On a powered therapy glove, this piece covers the back of the hand between thumb and index finger, and ties the thumb's drive to the rest.

Datum: the corner where the hand wrap's seam meets the index side; x toward the index finger, y toward the fingertips, all in one plane.
- Hand wrap: joins along y = 0, from x = 0 to -43.6.
- Index side: joins along x = 0, up to y = 26.
- Thumb's strip: joins along a line through (-44.6, 2.4), (-28.7, 8.2) and (-35.9, 27.9). Its far corner is at (-29.3, 30.3).
- A drive foot, 18 mm wide, is sewn on at the strip's root. The strip pulls with up to 24 N.
- The skin between thumb and finger moves in front: stay behind the straight line from (-29.3, 30.3) to (0, 26).
- The thumb swings up to 50° at its base.
- Worn on skin, 20,000 a year.

Three sides are given by the neighbours; the open edge between thumb and index finger is mine to shape.

The piece has to give as the thumb swings, yet hold a sewn foot. It is 2 mm foam laminate, heated and set over a last together with the cloth around it, as one sheet. No seam then lies between it and the thumb's strip.

The panel itself is flat. Beside the thumb it reaches forward along the strip's inner side, so the thumb is held over a length of 21 mm and not just at its root. The open edge is a single hollow arc of about 29 mm radius, 4 mm behind the straight line at its deepest. This leaves the skin room to move, and a smooth hollow has no corner at which a tear could start.

The model, in CadQuery:

```python
"""Thumb web. The brief's datum lies at x = -14, y = 80 here, with the axes parallel; the cloth's outside is at z = 0 and its thickness goes down."""

import cadquery as cq

MOUNT_LENGTH = 7
GROUP_LENGTH = 14
PITCH = MOUNT_LENGTH + GROUP_LENGTH
CLOTH = 2
STRIP_WIDTH, STRIP_R = 24, 7
STRIP_FLAT = STRIP_WIDTH - 2 * STRIP_R
ROOT_GROUPS = 2  # rib groups on the back of the hand; those over no joint only stretch with the cloth, and stand still here
STRIP_START = ROOT_GROUPS * PITCH
SEAM_Y = 80
WEB_Y = 104
GUSSET = 14
GUSSET_FOOT = 7
DIGITS = {  # inlet across and along its face of the glove, spread
    "thumb": (-33, 47, -20),
    "index": (0, 57, 0),
}


def on_face(digit):
    """A digit's inlet on its own face of the glove."""
    across, along, spread = DIGITS[digit]
    return cq.Location((across, along, 0), (0, 0, 1), -spread)


def spot(place, x, y):
    return (place * cq.Location((x, y, 0))).toTuple()[0][:2]


EDGE_X = STRIP_WIDTH / 2


def strip_root(digit, x, further=0.0):
    return spot(on_face(digit), x, STRIP_START + further)


INDEX_ROOT = strip_root("index", 0)[1]


def thumb_web_pattern():
    thumb = [strip_root("thumb", *at) for at in ((-EDGE_X, 0), (STRIP_FLAT / 2, 0), (STRIP_FLAT / 2, PITCH))]
    # The free edge of the web, from the thumb to the index finger's gusset.
    edge_start = strip_root("thumb", EDGE_X, PITCH)
    edge_middle = (-GUSSET - 8, WEB_Y)
    edge_end = (-GUSSET, INDEX_ROOT + GUSSET_FOOT)
    return (
        cq.Workplane("XY")
        .polyline([edge_end, (-GUSSET, SEAM_Y), (thumb[0][0] + 1, SEAM_Y), *thumb, edge_start])
        .threePointArc(edge_middle, edge_end)
        .close()
    )


result = thumb_web_pattern().extrude(-CLOTH)
```
